On the robot's carriage a cable chain hangs in a loop beside the vertical ram. Its long leg runs up and down at 0.5 m/s and must not swing. I need the level shelf that steers it. Measure outward from the carriage's end face, on the chain's centreline.

The shelf hangs under a post 60 mm long and 50 mm wide, which will be tapped to suit. Two lines, up to 10 mm thick and 20 mm apart, rise through it at 80 mm out. The middle of the long leg passes through it at 225 to 236 mm, shifting as the loop rolls; the chain is 40 mm thick in that direction and 55 mm wide.

A steel trough, 72 mm wide and 400 mm tall, stands on the shelf for good and backs the leg. It reaches from 228 to 268 mm. Allow for a knock of 100 N downward at the trough. Quantity 20 a year.

This is a flat shelf with two openings, so I laser-cut it from 8 mm S235, the same metal as the trough that is welded on. It's 280 mm long, starts 2 mm off the carriage's face and ends 14 mm beyond the trough. At 90 mm wide it leaves 9 mm outside each of the trough's sides for the weld.

The window for the long leg is 66 × 63 mm. Across its width that gives the chain 4 mm on each side: enough to run freely, too little to swing sideways. Its edges stop just inside the trough's walls, so these still stand on plate. A second window, 30 × 40 mm, passes the two lines.

Thickness follows from the knock. At the smaller window's inner edge only 50 mm of width is left, and the stress is 100 × 201/(50 × 8²/6) = 38 MPa. Two 6.6 mm holes, 30 mm apart, take M6 screws into the post. Shelf and trough are zinc-plated together after welding.

CAD program (OpenSCAD, mm):

```openscad
// Z chain guide.

$fn = 96;

eps = 0.01;

clearance_m6 = 6.6;
tow_t = 8;
post_l = 60;
guide_screws = [15, 45];
guide_l = 280;
guide_w = 90;
guide_windows = [[post_l + 22, 0, 30, 40], [post_l + 171, 0, 66, 63]];  // for the cables and the long leg: x, y, length, width
radius = 4;
middle = [guide_l / 2 + 2, 0];

module rounded_rectangle(length, width, r) {
    offset(r = r)
        square([length - 2 * r, width - 2 * r], center = true);
}

linear_extrude(height = tow_t)
    difference() {
        translate(middle)
            rounded_rectangle(guide_l, guide_w, radius);
        for (w = guide_windows)
            translate([w[0], w[1]])
                rounded_rectangle(w[2], w[3], radius);
        for (x = guide_screws)
            translate([x, 0])
                circle(d = clearance_m6);
    }
```
